Please design the piece that carries one motor of a small push-together quadcopter. Datum: the axis of a vertical socket in the centre plate, at the plate's top face; x points outward.

The plate is 6 mm thick. Its socket is an octagon, 7.6 mm across flats, with two pads 7.35 mm apart along x. A leg hangs below on the same axis, with a socket from z = -6 to -15.5. At z = +3.75 a guard's collar, from x = 30 to 39, and a motor holder, whose socket runs from x = 39 to its floor at x = 49.1, need the same fit along x. Their pads are 7.35 mm apart vertically, the leg's are 7.35 mm apart along x, and the other flats of all three narrow from 7.8 to about 7.6 mm. Blind sockets can't flex at their floors.

Loads: 0.28 N of lift at x = 54, and in a bump 3 N sideways at x = 69. It is pulled apart and rebuilt by hand. Weight matters. 200,000 a year.

One L-shaped beam serves all four sockets: 49 mm outward, and a stub that ends 19 mm below the beam's axis. The stub passes through the plate and 9.25 mm into the leg, 0.25 mm short of its floor.

The section is a cross, 7.5 mm over the ribs, so the 7.35 mm pads grip it with 0.15 mm of interference. It has about 60% of the area of a solid square. The upright rib is 2.4 mm wide and the side ribs 3 mm.

It is injection moulded in ABS, lying on its side. A flat parting forms the whole L and the 1.4 mm side holes without slides. The holes are at 3 mm pitch on one side and 6 mm on the other.

The bump bends it with 3 N x 69 mm = 207 N mm. At a through hole the section modulus is 16 mm³, so the stress is about 13 MPa, against a yield near 40 MPa.

Over the last 8 mm of each end the gripped rib narrows to 7.25 mm, because the wall can't give at a socket's floor.

The model, in build123d:

```python
"""Arm. The origin is where the axes of the beam and of its stub meet."""

import math
from build123d import *

BEAM = 7.5  # over the ribs of every beam
NOSE_L, NOSE_TAPER = 8, 0.125  # a beam's ends narrow, since a blind socket can't flex at its floor
SPINE, SIDE_RIB, RIB_TAPER, RIB_ROOT_R = 2.4, 3.0, 0.05, 0.8  # the two ribs of a beam's cross
HOLE, HOLE_PITCH = 1.4, 3
LEAD_IN = 0.5
DRAFT = 0.5
GRID, CELLS = 12, 5
CORNER = (CELLS - 1) / 2 * GRID * math.sqrt(2)
ROTOR_R = 88
HOLDER_L, HOLDER_BORE_L = 15, 10  # depth of the bore
ARM_L = ROTOR_R - HOLDER_L + HOLDER_BORE_L - CORNER
ARM_STUB = 19
ARM_HEEL_R = 2
ON_FLOOR = (Align.CENTER, Align.CENTER, Align.MIN)


def side_holes(places, dense_side):
    """Drafted holes along Y at (x, z, number): the even ones go through, the odd ones are blind from one side."""
    grow = BEAM / 2 * math.tan(math.radians(2 * DRAFT))
    mouths = [Plane((x, 0, z), z_dir=(0, side, 0)) for x, z, number in places for side in ((dense_side,) if number % 2 else (1, -1))]
    with BuildPart(mode=Mode.PRIVATE) as holes:
        with Locations(mouths):
            Cone(HOLE / 2 - grow, HOLE / 2 + grow, BEAM, align=ON_FLOOR)
    return holes.part


def beam_section():
    """The side ribs, which carry the holes, lie along x and taper for draft."""
    half, tip, root = BEAM / 2, SIDE_RIB / 2 - RIB_TAPER, SIDE_RIB / 2
    with BuildSketch(mode=Mode.PRIVATE) as cross:
        Polygon((0, 0), (half, 0), (half, tip), (SPINE / 2, root), (SPINE / 2, half), (0, half), align=None)
        fillet(cross.vertices().sort_by_distance((SPINE / 2, root))[0], RIB_ROOT_R)
        mirror(about=Plane.XZ)
        mirror(about=Plane.YZ)
    return cross.sketch


def rib_tips(end):
    """The four outermost edges of a beam's end face."""
    return end.edges().sort_by(lambda edge: (edge.center() - end.center()).length)[-4:]


with BuildPart() as arm:
    with BuildLine() as axis:
        Polyline((ARM_L, 0, 0), (0, 0, 0), (0, 0, -ARM_STUB))
    sweep(Plane.YZ.offset(ARM_L) * beam_section(), axis.wire(), transition=Transition.RIGHT)
    fillet(arm.edges().filter_by(Axis.Y).sort_by_distance((-BEAM, 0, BEAM))[0], ARM_HEEL_R)
    chamfer(rib_tips(arm.faces().sort_by(Axis.X)[-1]) + rib_tips(arm.faces().sort_by(Axis.Z)[0]), LEAD_IN)
    with BuildSketch(Plane.XZ):
        with Locations((ARM_L, 0), Pos(0, -ARM_STUB) * Rot(0, 0, -90)):
            for side in (1, -1):
                Polygon(*[(-NOSE_L, side * BEAM / 2), (0, side * (BEAM / 2 - NOSE_TAPER)), (0, side * BEAM)][::side], align=None)
    extrude(amount=SPINE, both=True, mode=Mode.SUBTRACT)
    along = [(k * HOLE_PITCH, 0, k) for k in range(int(ARM_L / HOLE_PITCH))]
    down = [(0, -k * HOLE_PITCH, k) for k in range(1, int(ARM_STUB / HOLE_PITCH))]
    add(side_holes(along + down, -1), mode=Mode.SUBTRACT)

result = arm.part
```
